- Holds a bench instrument's mains, data and air connections, and supports its rear cover.
- Datum: x right from the centre plane, z up from the bench; y 0 at the inner face of the rear cover, positive outward.
- Instrument base: top z 50, M4 threads at x ±55, y -17. Units inside start at y -38.
- Cover: window x ±55, z 163 to 227; M4 screws at x ±62, z 144 need threads behind it.
- Mains inlet, snap-in, for a 3 mm panel: cut-out 27.5 x 47.5 at x 30, z 195.
- Nine-pin D socket: cut-out 19.6 x 11.4 at x -28, z 212, with 3 mm screws 25 apart.
- Air union: 14 mm thread at x -28, z 186.
- Protective earth: M4 screw at x 0, z 172.
- Plugs are pushed in with up to 50 N.
- Roof at z 236. 200 a year.

One bent sheet gives both the upright face and the foot, so the panel is an L, laser-cut from DC01 steel and zinc plated. The plating keeps it conductive for the earth screw.

The inlet's snaps call for 3 mm, and this also suits the plugs. A 50 N push at z 195, 142 mm above the foot, bends the 140 mm wide sheet by 50 x 142³ / (3 x 205,000 x 315) = 0.7 mm. A 1.5 mm sheet would give eight times as much.

The upright lies flat against the cover and reaches z 232, so it closes the whole window. The foot is 25 mm deep over the bend, clear of the units inside, with two clearance holes for the base's threads.

The cover's screws need more thread than the sheet offers, so two 5.4 mm holes take pressed-in nuts. The earth screw has its own M4 thread. All holes stay clear of the bend, which has a 3 mm inside radius.

The part in FreeCAD (millimetres):

```python
"""Rear panel. The brief's y 0, the inner face of the rear cover, lies at y 455.5 here; x and z are the same."""

from math import cos, radians, sin
import FreeCAD as App
import Part
from FreeCAD import Vector

DOWN, BACK, FRONT = Vector(0, 0, -1), Vector(0, 1, 0), Vector(0, -1, 0)
SIDES = (1, -1)
DEPTH = 457
PLINTH = 42
PLATE = 8
SKIN = 1.5
FLOOR = PLINTH + PLATE
COVER_SCREW_Z = 144
PANEL_X, PANEL_T, PANEL_FOOT, PANEL_TOP = 70, 3, 22, 232
PANEL_Y = DEPTH - SKIN - PANEL_T
INLET_AT, SERIAL_AT, AIR_AT = (30, PANEL_Y + PANEL_T, 195), (-28, PANEL_Y + PANEL_T, 212), (-28, PANEL_Y + PANEL_T, 186)
BOND_AT, JACK_POSTS = (0, PANEL_Y, 172), [(SERIAL_AT[0] + s * 12.5, SERIAL_AT[1] + 1, SERIAL_AT[2]) for s in SIDES]
PANEL_SCREWS = [(s * 55, PANEL_Y - 14, FLOOR + PANEL_T) for s in SIDES]
CLEARANCE = {4: 4.5}


def holes(points, way, d, depth):
    return [Part.makeCylinder(d / 2, depth, Vector(*p), way) for p in points]


PANEL_PORTS = [(INLET_AT[0], INLET_AT[2], 27.5, 47.5), (SERIAL_AT[0], SERIAL_AT[2], 19.6, 11.4)]
AIR_HOLE, CLINCH_HOLE, CLINCH_AT = 14.2, 5.4, [(s * 62, PANEL_Y, COVER_SCREW_Z) for s in SIDES]

y, t = PANEL_Y, PANEL_T


def at(v, w):
    """A point of the side profile."""
    return Vector(-PANEL_X, v, w)


def bend(r):
    """The middle of the bend's arc of this radius."""
    return at(y - t + r * cos(radians(45)), FLOOR + 2 * t - r * sin(radians(45)))


profile = Part.Wire([
    Part.makeLine(at(y - PANEL_FOOT, FLOOR), at(y - t, FLOOR)),
    Part.Arc(at(y - t, FLOOR), bend(2 * t), at(y + t, FLOOR + 2 * t)).toShape(),
    Part.makeLine(at(y + t, FLOOR + 2 * t), at(y + t, PANEL_TOP)),
    Part.makeLine(at(y + t, PANEL_TOP), at(y, PANEL_TOP)),
    Part.makeLine(at(y, PANEL_TOP), at(y, FLOOR + 2 * t)),
    Part.Arc(at(y, FLOOR + 2 * t), bend(t), at(y - t, FLOOR + t)).toShape(),
    Part.makeLine(at(y - t, FLOOR + t), at(y - PANEL_FOOT, FLOOR + t)),
    Part.makeLine(at(y - PANEL_FOOT, FLOOR + t), at(y - PANEL_FOOT, FLOOR)),
])
panel = Part.Face(profile).extrude(Vector(2 * PANEL_X, 0, 0))

cuts = []
for x, z, w, h in PANEL_PORTS:
    port = Part.makeBox(w, t, h, Vector(x - w / 2, y, z - h / 2))
    cuts.append(port.makeFillet(1, [e for e in port.Edges if e.BoundBox.YLength > t / 2]))
cuts += holes([AIR_AT], FRONT, AIR_HOLE, t)
cuts += holes(PANEL_SCREWS, DOWN, CLEARANCE[4], 10)
cuts += holes(CLINCH_AT, BACK, CLINCH_HOLE, t)
cuts += holes(JACK_POSTS, FRONT, 3, 1 + t)
cuts += holes([(BOND_AT[0], y + t, BOND_AT[2])], FRONT, 4, 10 + 2.5)

result = panel.cut(cuts)
Part.show(result)
```
